Join a propeller to a small motor's shaft. The same part serves a lifting rotor and a smaller one that runs both ways, so ten a year, two per rig.

From the motor's mounting face: the shaft is 3.175 mm in diameter and ends at 24. Its last 10 mm have a flat, 1.3 from the axis. A fixed disc covers the face up to 5. Nothing limits the length outward.

The propeller's hub is 20 across and 8 thick, with an 8 mm bore that has two flats 6.5 apart. A 3 mm washer with a 6.1 mm hole lies on it, under an M6 lock nut.

Torque peaks at 0.091 N·m and thrust at 3.4 N; the small rotor reaches 10,600 rpm, so balance matters. Reversing must not loosen the propeller.

Reversing rules out driving the propeller by nut friction alone. A 7.95 mm pilot with flats 6.4 mm apart enters the keyed hub. At 0.091 N·m the flats' edges carry about 19 N. The pilot is 7 mm long, 1 mm less than the hub, so the washer clamps the hub and not the pilot.

Behind it a 22 mm collar gives the hub a full seat. The collar tapers to a 12 mm nose toward the motor. Beyond the pilot an M6 stud, with a 4.4 mm relief at its root, takes the lock nut.

The 3.2 mm bore is reamed 13 mm deep. Two M3 set screws, 9 mm from the nose, stand opposite each other for balance; one bears on the shaft's flat.

It is turned from 6061. Stud, pilot and seat come from one chucking, so that the propeller runs true to them. The bore opens at the other end and takes a second chucking: there the collar, turned in the first, is trued to within 0.02 mm, so that the propeller runs true to the shaft as well.

CAD program (build123d, mm):

```python
"""Propeller adapter. z = 0 is its nose, 11.5 mm outside the motor's mounting face; z runs away from the motor."""

from build123d import *

REAM_STOCK, REAM_ROOM = 0.2, 1  # a reamed hole is drilled so much smaller and deeper
LEAD = 0.5  # lead-in chamfer of bores, spigots and shaft ends
ADAPTER_NOSE = 12
ADAPTER_D = 22
ADAPTER_CONE = 5
ADAPTER_BODY = 14
ADAPTER_L = 41
ADAPTER_BORE, ADAPTER_BORE_H, ADAPTER_SET_Z = 3.2, 13, 9
PILOT_D, PILOT_FLATS, PILOT_L, STUD_D, STUD_RELIEF = 7.95, 6.4, 7, 6, (4.4, 2)  # enters a propeller bore of 8 with flats 6.5 apart
UP, DOWN = (Align.CENTER, Align.CENTER, Align.MIN), (Align.CENTER, Align.CENTER, Align.MAX)
X = Vector(1, 0, 0)
Z = Vector(0, 0, 1)


def facing(point, z_dir, x_dir=None):
    """A place at the point whose z looks along z_dir."""
    return Location(Plane(origin=point, x_dir=x_dir, z_dir=z_dir))


def sunk(d, depth, lead=0.0):
    """A bore at the current places, with a lead-in chamfer."""
    Cylinder(d / 2, depth, align=DOWN, mode=Mode.SUBTRACT)
    if lead:
        Cone(d / 2, d / 2 + lead, lead, align=DOWN, mode=Mode.SUBTRACT)


def reamed(d, depth, lead=0.0):
    """A blind reamed hole at the current places, with room for the reamer's chips."""
    sunk(d, depth, lead)
    sunk(d - REAM_STOCK, depth + REAM_ROOM)


def half_section(points):
    """The half section of a round piece, from its corners (radius, z)."""
    with BuildSketch(Plane.XZ) as section:
        with BuildLine():
            Polyline(points, close=True)
        make_face()
    return section.sketch


PILOT_END = ADAPTER_BODY + PILOT_L
ADAPTER_PROFILE = [  # from the stud's tip to the nose
    (STUD_D / 2 - 0.7, ADAPTER_L), (STUD_D / 2, ADAPTER_L - 0.7), (STUD_D / 2, PILOT_END), (PILOT_D / 2 - LEAD, PILOT_END), (PILOT_D / 2, PILOT_END - LEAD),
    (PILOT_D / 2, ADAPTER_BODY), (ADAPTER_D / 2, ADAPTER_BODY), (ADAPTER_D / 2, ADAPTER_CONE), (ADAPTER_NOSE / 2, 0)]

with BuildPart() as adapter:
    revolve(half_section([(0, ADAPTER_L), *ADAPTER_PROFILE, (0, 0)]), Axis.Z)
    with BuildSketch(Plane.XY.offset(PILOT_END)):  # thread relief
        Circle(PILOT_D / 2)
        Circle(STUD_RELIEF[0] / 2, mode=Mode.SUBTRACT)
    extrude(amount=STUD_RELIEF[1], mode=Mode.SUBTRACT)
    with Locations([(0, s * (PILOT_FLATS + PILOT_D) / 2, ADAPTER_BODY) for s in (-1, 1)]):
        Box(2 * PILOT_D, PILOT_D, PILOT_L, align=UP, mode=Mode.SUBTRACT)
    with Locations(facing((0, 0, 0), -Z)):
        reamed(ADAPTER_BORE, ADAPTER_BORE_H, LEAD)
    with Locations(facing((0, 0, ADAPTER_SET_Z), X)):  # two set screws, opposite for balance
        Hole(3 / 2)

result = adapter.part
```
